On a floor robot, the drive wheel's swing arm is also its gearbox. This part closes the gearbox. From the pivot, in mm: x to the axle, y up, z outward from the motor's face.
- Case rim at z 14.3, rounded 12.8 about the pivot and 17.5 about x 18.6, ending at x 73.3. Screw bores for 2.2 mm at (-8.5, 0) and (69.4, ±13.6).
- Two 2 mm gear pins at x 18.6 and 37.2 end at z 14.8 and 15.3; their gears end at z 10.1 and 13.9.
- A 5 mm axle at x 55.8 ends at z 16.1 with a 0.5 chamfer, turns at 87 rpm and pushes with up to 45 N.
- The arm swings 27.6 degrees in a fixed 8.3 bore on the pivot, z 18.5 to 20.3.
- A fixed roof over the pivot, y 19.5 to 21.5, has a slot at z 13.8 to 16.6 from x -5 to 15.2, which widens in to z 5 as far as x 0.5. The slot's end at x 15.2 has to stop the arm at 26.6 degrees down.
- A spring hook of 0.8 wire pulls 14 N at (0, 29), toward +x.
- By 23 degrees down, have pressed a switch lever whose tip waits at (8.3, 24.4, 8.3).
- Hair and dust outside. 100,000 yearly.

One piece has to be lid, bearing, pivot and lever, so stiffness decides: glass-filled nylon, moulded in a plain two-plate tool.

The plate is 1.8 thick and follows the case. The axle runs straight in a 5.12 hole; 45 N on 5 x 1.3 mm, ahead of the axle's chamfer, is 7 MPa, and only in a jam. Bosses reach in to 0.2 from each gear, and blind holes in them trap the pins without breaking through the outside.

On the pivot an 11 mm shoulder stops 0.3 short of the fixed wall, and an 8 mm trunnion enters its bore. The trunnion is cored to 4.4, so it doesn't sink.

The spring's lever is 8 wide and lies in the plate's own plane. Where it leaves the round of the arm, 14 N x 16.2 mm gives about 12 MPa. At 26.6 degrees down its flank meets the end of the roof's slot, 26 mm from the pivot, and stops the arm; at rest there, the stop's push offsets the spring's bending. A wheel that is let go snaps against it harder, and that blow is still to be tried on the first mouldings. Beside its eye a 3 mm finger reaches back to z 5.5, past the switch lever's tip.

CAD program (build123d, mm):

```python
"""Left arm cover."""

import math
from build123d import *

WALL = 2
DRAFT = 0.6
PLAY = 0.2
SMALL_CLEAR = 2.5
MODULE = 0.6
SMALL_TEETH = 13
BIG_TEETH = 49
STAGE = MODULE * (SMALL_TEETH + BIG_TEETH) / 2
ARM = 3 * STAGE
CLUSTER_L = 7.6
LAYERS = (2.5, 6.3, 10.3)
CASE_RIM = 14.3
COVER_T = 1.8
CASE_R = 17.5
PIVOT_END_R = 12.8
GEAR_PIN = 2
PIN_L = 14
GEAR_PIN_FEET = (0.8, 1.3)
AXLE_D = 5
ARM_SCREWS = [(-8.5, 0), (ARM + 13.6, 13.6), (ARM + 13.6, -13.6)]
CASE_X = 119
LEVER_L = 29
LEVER_W = 8
TRUNNION = 8
WELL = (98, 139.3, -72.5, 39)
LEVER_EYE = 2
FINGER = (-2, 26)
FINGER_D = 3
FINGER_X = 124.5
COVER_TOP = CASE_RIM + COVER_T


def polar(r, angle, about=(0, 0)):
    return about[0] + r * math.cos(math.radians(angle)), about[1] + r * math.sin(math.radians(angle))


def discs(d, *centres):
    with BuildSketch() as s:
        with Locations(*(centres or [(0, 0)])):
            Circle(d / 2)
    return s.sketch


def wrap(*circles):
    """The taut outline round circles (x, y, r), listed anticlockwise."""
    ways = [math.degrees(math.atan2(b[1] - a[1], b[0] - a[0]) - math.acos((a[2] - b[2]) / math.dist(a[:2], b[:2]))) for a, b in zip(circles, circles[1:] + circles[:1])]
    with BuildSketch() as s:
        with BuildLine():
            for k, (c, following) in enumerate(zip(circles, circles[1:] + circles[:1])):
                turn = (ways[k] - ways[k - 1]) % 360
                ThreePointArc(*[polar(c[2], ways[k] - turn * part, c) for part in (1, 0.5, 0)])
                Line(polar(c[2], ways[k], c), polar(following[2], ways[k], following))
        make_face()
    return s.sketch


def link(a, b, w):
    return wrap((*a, w / 2), (*b, w / 2))


def prisms(sketches, z0, z1, draft=DRAFT, on=Plane.XY):
    """Sketches extruded from the height z0, where they have their size, to z1, narrowing by the draft."""
    faces = [f if f.normal_at().Z > 0 else -f for s in (sketches if isinstance(sketches, list) else [sketches]) for f in s.faces()]
    solids = [Solid.extrude_taper(f, (0, 0, abs(z1 - z0)), draft) if draft else Solid.extrude(f, (0, 0, z1 - z0)) for f in faces]
    return [on.offset(z0).location * (s if s.center().Z * (z1 - z0) > 0 else s.mirror(Plane.XY)) for s in solids]


def pad(sketches, z0, z1, draft=DRAFT, on=Plane.XY):
    add(prisms(sketches, z0, z1, draft, on))


def pocket(sketches, mouth, floor, draft=DRAFT, on=Plane.XY):
    add(prisms(sketches, mouth, floor, draft, on), mode=Mode.SUBTRACT)


def slab(sketches, z0, z1, on=Plane.XY):
    """A pad too low to need draft."""
    pad(sketches, z0, z1, 0, on)


def pierce(sketches, z0, z1, on=Plane.XY):
    """An opening too shallow to need draft."""
    pocket(sketches, z0, z1, 0, on)


def gear_bosses(on_case):
    """Bosses that space the two cluster gears, on the case or on its cover, and the blind holes that trap their pins."""
    for k, foot in enumerate(GEAR_PIN_FEET, 1):
        z0, z1 = (WALL, LAYERS[k - 1] - PLAY) if on_case else (CASE_RIM, LAYERS[k - 1] + CLUSTER_L + PLAY)
        pad(discs(5.4, (k * STAGE, 0)), z0, z1)
        pierce(discs(GEAR_PIN - 0.02 if on_case else GEAR_PIN + 0.05, (k * STAGE, 0)), foot if on_case else foot + PIN_L + 0.05, z1)


def arm_plan():
    x, y = ARM_SCREWS[1]
    return wrap((0, 0, PIVOT_END_R), (STAGE, 0, CASE_R), (x, -y, CASE_R - y), (x, y, CASE_R - y), (STAGE, 0, CASE_R))


side = 1

with BuildPart() as cover:
    slab(arm_plan(), CASE_RIM, COVER_TOP)
    slab(link((0, 0), (0, side * LEVER_L), LEVER_W) - discs(LEVER_EYE, (0, side * LEVER_L)), CASE_RIM, COVER_TOP)
    pad(discs(FINGER_D, (FINGER[0], side * FINGER[1])), CASE_RIM, FINGER_X - CASE_X)
    slab(discs(TRUNNION + 3), COVER_TOP, COVER_TOP + 2.1)
    slab(discs(TRUNNION), COVER_TOP + 2.1, WELL[1] - CASE_X)
    pocket(discs(4.4), WELL[1] - CASE_X, COVER_TOP)
    gear_bosses(False)
    pierce([discs(AXLE_D + 0.12, (ARM, 0)), discs(SMALL_CLEAR, *ARM_SCREWS)], CASE_RIM, COVER_TOP)

result = cover.part
```
